- Keeps the live and neutral windings of a mains choke apart: 230 V between them, 6.5 A in each. The windings run warm.
- The core is a coated ring, 38 mm outside, 22 mm bore and 15 mm high. It lies flat, 2 mm above a circuit board.
- Datum: ring axis, with z 0 at the board's top.
- One winding covers each half of the ring and builds up 2 mm on all faces.
- The part goes in before winding, and must hold its place while the wire is pulled through the bore.
- 400 a year.

The wires come closest inside the bore, so that is where a wall has to stand. I cut a T from 2 mm G10 laminate, which insulates and stays stiff when warm. It is routed, as a laser chars glass-epoxy, and char on the edges can carry current from live to neutral. The 1 mm radius that a 2 mm cutter leaves in the T's inner corners clears the ring's edges, which are rounded to 2.5 mm.

The T's leg crosses the bore. It is 21.2 mm wide in the 22 mm hole, as the bores of sintered rings this size vary by some 0.5 mm either way. A leg of 21.88 mm would clear the nominal bore by only 0.01 mm at its corners, and wouldn't enter the smaller ones. At 21.2 mm the leg is 21.29 mm across its corners. That enters a 21.5 mm bore, and in a 22.5 mm one it leaves 0.65 mm at each side, too little for the 1.4 mm wire to slip through. It is 17 mm long and reaches from the top of the core down to the board, past the turns that pass under the ring.

The crossbar rests on the core and stops the leg from dropping through. It is 42 mm long, the ring plus the 2 mm of winding at each side, so it parts the turns over the whole top. At 3 mm high it stands 1 mm above them, and a stray turn can't slip across. Under the ring and round its outside the winder has to keep the gap by hand.

Its shape alone doesn't keep the T from turning in the round bore or lifting out as the wire is pulled through. So the crossbar is glued to the core, and the glue must set before winding starts.

The model, in CadQuery:

```python
"""Line separator. Keeps the two windings of the common mode choke apart.

Drawn lying down: y is the height above the board, and the ring's axis runs along y at x = 0, z = 1.
"""

import cadquery as cq

LINE = (38, 22, 15, 2)
SEPARATOR_T = 2
BORE_GAP = 0.4  # at each side of the leg, as the bores of sintered rings vary

outside, bore, height, build = LINE
separator = (
    cq.Workplane("XY")
    .polyline(
        [
            (BORE_GAP - bore / 2, 0),
            (bore / 2 - BORE_GAP, 0),
            (bore / 2 - BORE_GAP, build + height),
            (outside / 2 + build, build + height),
            (outside / 2 + build, build + height + 3),
            (-outside / 2 - build, build + height + 3),
            (-outside / 2 - build, build + height),
            (BORE_GAP - bore / 2, build + height),
        ]
    )
    .close()
    .extrude(SEPARATOR_T)
)

result = separator
```
